Lid over the gears and vacuum ducts of a window robot; it also carries the fan and main board. Millimetres: z from the pane, x, y from the centre. "Paired" repeats turned 180°.

- Base walls end at z 51 under 1.5 foam; gear pockets have radius 23.5 about (0, ±73).
- Paired 2.9 screws into base bosses at z 52: (-35, 58), (-19.4, 92.4), (34.4, 73), (0, 42.5), (-35, 25).
- Mop shaft bearings 13 x 5 at (0, ±73), z 46.5 to 51.5, side load 64 N from the gears.
- Paired worm axis along y at x 24.5, z 39.5: bearing 9 x 4 from y 88, thrust 92 N; motor 27.7 across, face y 51.8, with a mounting plate on that face, 24 wide, 24.8 high and 1.2 thick.
- Fan seat rests at z 54 on a foam ring, radius 20.3 to 23.3; its motor hangs through the middle, with three 1.2 leads.
- Board at z 57.6; 2.2 screws at (-30, -65.5), (29, -68), (0, -94).
- Flame-retardant; damp.

The cover closes the vacuum and also holds the upper half of both drives, so it needs stiffness and true bearing seats. I mould it in PC-ABS V0 and bore the two shaft bearing seats to 12.94 mm afterwards.

The deck is 2 mm thick, from z 52 to 54. Over the base walls it squeezes the foam from 1.5 to 1 mm. Curved spigots 3 mm long enter the gear pockets and centre the cover, which brings the bearings over the mop axes.

Blocks reach down to the worms' height. With the base they trap each worm bearing and keep its thrust off the motor. Other pockets hold the motors' mounting plates.

A recess 0.7 mm deep takes the fan's foam ring. The fan's leads leave through an open channel 4.2 mm wide that passes under the ring, so the fan goes in with its plug already fitted. Three bosses and four plain posts carry the board.

The part in build123d (millimetres):

```python
"""Air cover."""

import math
from build123d import *

DRAFT = 0.6  # degrees, on ribs, bosses and inner walls
BOTH_ENDS = [Rot(0, 0, 0), Rot(0, 0, 180)]  # the B end is the A end, turned round
AXIS_Y = 73
RIB_TOP = 51
DUCT_X = (-27, 7.5)
POCKET_R = 23.5
PLENUM_Y, PLENUM_CORNER = 10.8, 4  # it draws back behind each motor
BAY_X, BAY_Y = (18.5, 30.5), (56, 95)  # room of the worm
MODULE = 0.7
TEETH = 62
WORM_PITCH_D = 5.6
WORM_Z = 39.5
WORM_X = (MODULE * TEETH + WORM_PITCH_D) / 2
WORM_BEARING_AT = 15
WORM_LIP, WORM_LIP_D, WORM_FLOAT = 1.7, 7.6, 0.15  # the lips that locate the bearing both ways
UPPER_BEARING = (6, 8.2, 13, 5)
WORM_BEARING = (4, 5.6, 9, 4)
SEAT_PRESS = 0.06
UPPER_BEARING_Z = 46.5
MOTOR_D = 27.7
MOTOR_L = 37.8
MOTOR_Y = 51.8
PLATE_W = 24
PLATE_T = 1.2
PLATE_FLOAT = 0.7, 0.4  # room of motor and plate along the worm, backward and forward, so that only the ball bearing takes the thrust
DECK_Z, DECK_TOP, DECK_HOLE_R = 52, 54, 19.5
DECK_CORNERS = [(-30.5, -3.5), (11, -3.5), (11, 49.8), (38.8, 49.8), (38.8, 77), (33.5, 81), (33.5, 97.6), (-22, 97.6), (-33, 87), (-33, 67), (-38.8, 62), (-38.8, 54), (-33, 50), (-33, 33), (-38.8, 29),
                (-38.8, 21), (-30.5, 17)]
GASKET_IN = 0.5
SEAT_GASKET_R = (20.3, 23.3)
SEAT_GASKET_SINK = 0.7
CHANNEL_ANGLE, CHANNEL_END, CHANNEL_W, CHANNEL_Z = -72, 42, 4.2, 52.1  # for the fan's leads
CLEAR = 3.3
SMALL_BOSS_R = 2.3
SMALL_PILOT = 1.8
COVER_SCREWS = [(-35, 58), (-19.4, 92.4), (34.4, 73)]  # at each end
HOOD_SCREWS = [(0, 42.5), (-35, 25)]  # at each end
BOARD_Z = 57.6
BOARD_SCREWS, BOARD_POSTS = [(-30, -65.5), (29, -68), (0, -94)], [(-3, -62), (27, -86), (-18, -90), (22, -62)]


def post(z0, z1, r, draft=DRAFT, mode=Mode.ADD):
    """A round boss or hole at the current places: r at z0, narrowing toward z1."""
    tip = r - abs(z1 - z0) * math.tan(math.radians(draft))
    with Locations((0, 0, (z0 + z1) / 2)):
        if draft:
            Cone(*((r, tip) if z1 > z0 else (tip, r)), abs(z1 - z0), mode=mode)
        else:
            Cylinder(r, abs(z1 - z0), mode=mode)


def hole(z0, z1, d, draft=0):
    post(z0, z1, d / 2, draft, Mode.SUBTRACT)


def raise_from(sketch, z0, z1, draft=DRAFT, mode=Mode.ADD):
    """Extrudes a plan from z0, narrowing toward z1."""
    faces = [Pos(0, 0, z0) * (face if face.normal_at().Z * (z1 - z0) > 0 else -face) for face in sketch.faces()]
    return extrude(faces, abs(z1 - z0), taper=draft, mode=mode)


def span(xs, ys, radius=0, mode=Mode.ADD):
    """A rectangle between two x and two y, in the current sketch."""
    with Locations((sum(xs) / 2, sum(ys) / 2)):
        size = abs(xs[1] - xs[0]), abs(ys[1] - ys[0])
        RectangleRounded(*size, radius, mode=mode) if radius else Rectangle(*size, mode=mode)


def patch(xs, ys, radius=0, places=(Pos(),)):
    with BuildSketch() as plan:
        with Locations(*places):
            span(xs, ys, radius)
    return plan.sketch


def half_section(*points):
    with BuildSketch(Plane.XZ) as section:
        Polygon(*points, align=None)
    return section.sketch


def annulus(inner, outer):
    with BuildSketch() as plan:
        Circle(outer)
        Circle(inner, mode=Mode.SUBTRACT)
    return plan.sketch


def at_both_ends(points):
    return [(s * x, s * y) for s in (1, -1) for x, y in points]


def along_worm(y0, y1, r, mode=Mode.SUBTRACT):
    """A cylinder on the axis of each worm."""
    with Locations(*[end * Location((WORM_X, (y0 + y1) / 2, WORM_Z), (90, 0, 0)) for end in BOTH_ENDS]):
        Cylinder(r, y1 - y0, mode=mode)


def plenum_plan(r, grow=0.0):
    with BuildSketch() as plan:
        Circle(r)
        with Locations(*BOTH_ENDS):
            span((DUCT_X[1] + grow, 2 * r), (PLENUM_Y + grow, 2 * r), PLENUM_CORNER - grow, Mode.SUBTRACT)
    return plan.sketch


def worm_bearing_block(grow):
    with BuildSketch() as plan:
        with Locations(*BOTH_ENDS):
            span((BAY_X[0] - grow, BAY_X[1] + grow), (AXIS_Y + WORM_BEARING_AT - WORM_LIP, BAY_Y[1] + grow))
            with Locations((0, AXIS_Y)):
                Circle(POCKET_R - 0.4, mode=Mode.SUBTRACT)
    return plan.sketch


def worm_seats():
    """Half seats for each worm's bearing, which takes its thrust both ways, and for its motor."""
    front = AXIS_Y + WORM_BEARING_AT
    along_worm(front - WORM_FLOAT, front + WORM_BEARING[3], WORM_BEARING[2] / 2)
    along_worm(front - WORM_LIP - 0.5, BAY_Y[1] - 0.15, WORM_LIP_D / 2)
    along_worm(MOTOR_Y - MOTOR_L - PLATE_FLOAT[0], MOTOR_Y + PLATE_FLOAT[1], MOTOR_D / 2 + 0.1)


def plate_sockets(root, mouth, edge, front):
    """The slots that hold each motor plate by its corners."""
    wide = PLATE_W / 2 + 0.1
    raise_from(patch((WORM_X - wide - 1.7, WORM_X + wide + 1.7), (MOTOR_Y - 2, MOTOR_Y + PLATE_T + front), places=BOTH_ENDS), root, mouth)
    raise_from(patch((WORM_X - wide - 0.1, WORM_X + wide + 0.1), (MOTOR_Y - PLATE_FLOAT[0], MOTOR_Y + PLATE_T + PLATE_FLOAT[1]), places=BOTH_ENDS), mouth, edge, 0.5, Mode.SUBTRACT)
    raise_from(patch((WORM_X - 4, WORM_X + 4), (MOTOR_Y, MOTOR_Y + PLATE_T + 3), places=BOTH_ENDS), mouth, edge, 0.5, Mode.SUBTRACT)


with BuildPart() as cover:
    with BuildSketch() as deck:
        Circle(SEAT_GASKET_R[1] + 1.7)
        with Locations(*BOTH_ENDS):
            Polygon(*DECK_CORNERS, align=None)
        add(plenum_plan(DECK_HOLE_R, -GASKET_IN), mode=Mode.SUBTRACT)
    raise_from(deck.sketch, DECK_Z, DECK_TOP, 0)
    raise_from(annulus(SEAT_GASKET_R[0] - 0.3, SEAT_GASKET_R[1] + 0.3), DECK_TOP, DECK_TOP - SEAT_GASKET_SINK, 0, Mode.SUBTRACT)
    raise_from(worm_bearing_block(-0.15), DECK_Z, WORM_Z + 0.05)
    plate_sockets(DECK_Z, WORM_Z + 6.5, DECK_Z, 1.9)
    worm_seats()
    raise_from(patch((WORM_X - 7.5, WORM_X + 7.5), (MOTOR_Y - 3, MOTOR_Y + PLATE_FLOAT[1]), places=BOTH_ENDS), DECK_Z - 3, DECK_TOP, 0, Mode.SUBTRACT)
    raise_from(patch((WORM_X - 4, WORM_X + 4), (AXIS_Y + WORM_BEARING_AT + 0.4, BAY_Y[1] - 1.7), places=BOTH_ENDS), DECK_TOP, WORM_Z + 6.3, 1, Mode.SUBTRACT)
    with Locations((0, AXIS_Y), (0, -AXIS_Y)):
        post(DECK_Z, UPPER_BEARING_Z, UPPER_BEARING[2] / 2 + 2)
        hole(UPPER_BEARING_Z, UPPER_BEARING_Z + UPPER_BEARING[3], UPPER_BEARING[2] - SEAT_PRESS)
        hole(UPPER_BEARING_Z, DECK_Z, UPPER_BEARING[2] - 1.6, 5)
        hole(UPPER_BEARING_Z, UPPER_BEARING_Z + 2.4, UPPER_BEARING[2] + 0.6, 8)  # lead-in
        rim = revolve(half_section((POCKET_R - 1.6, DECK_Z), (POCKET_R - 1.5, DECK_Z - 3), (POCKET_R - 0.5, DECK_Z - 3), (POCKET_R - 0.1, RIB_TOP - 0.5), (POCKET_R - 0.08, DECK_Z)), Axis.Z, 150, mode=Mode.PRIVATE)
    with Locations(*[end * Location((0, AXIS_Y, 0), (0, 0, 50)) for end in BOTH_ENDS]):  # spigots that centre the cover in the pockets
        add(rim)
    with Locations(*at_both_ends(COVER_SCREWS + HOOD_SCREWS)):
        hole(DECK_Z, DECK_TOP, CLEAR)
    with Locations(*BOARD_SCREWS):
        post(DECK_TOP, BOARD_Z, SMALL_BOSS_R + 0.1)
        hole(BOARD_Z, DECK_Z, SMALL_PILOT, DRAFT)
    with Locations(*BOARD_POSTS):
        post(DECK_TOP, BOARD_Z, 1.2, 2)
    toward_plug = [Rot(0, 0, CHANNEL_ANGLE)]  # the fan's leads lie in an open channel, under the seat's gasket
    raise_from(patch((DECK_HOLE_R, CHANNEL_END + 1.5), (-CHANNEL_W / 2 - 1.5, CHANNEL_W / 2 + 1.5), 1, toward_plug), DECK_Z, CHANNEL_Z - 1.5, 0)
    raise_from(patch((DECK_HOLE_R - 2, CHANNEL_END), (-CHANNEL_W / 2, CHANNEL_W / 2), 1, toward_plug), DECK_TOP, CHANNEL_Z, 0, Mode.SUBTRACT)

result = cover.part
```
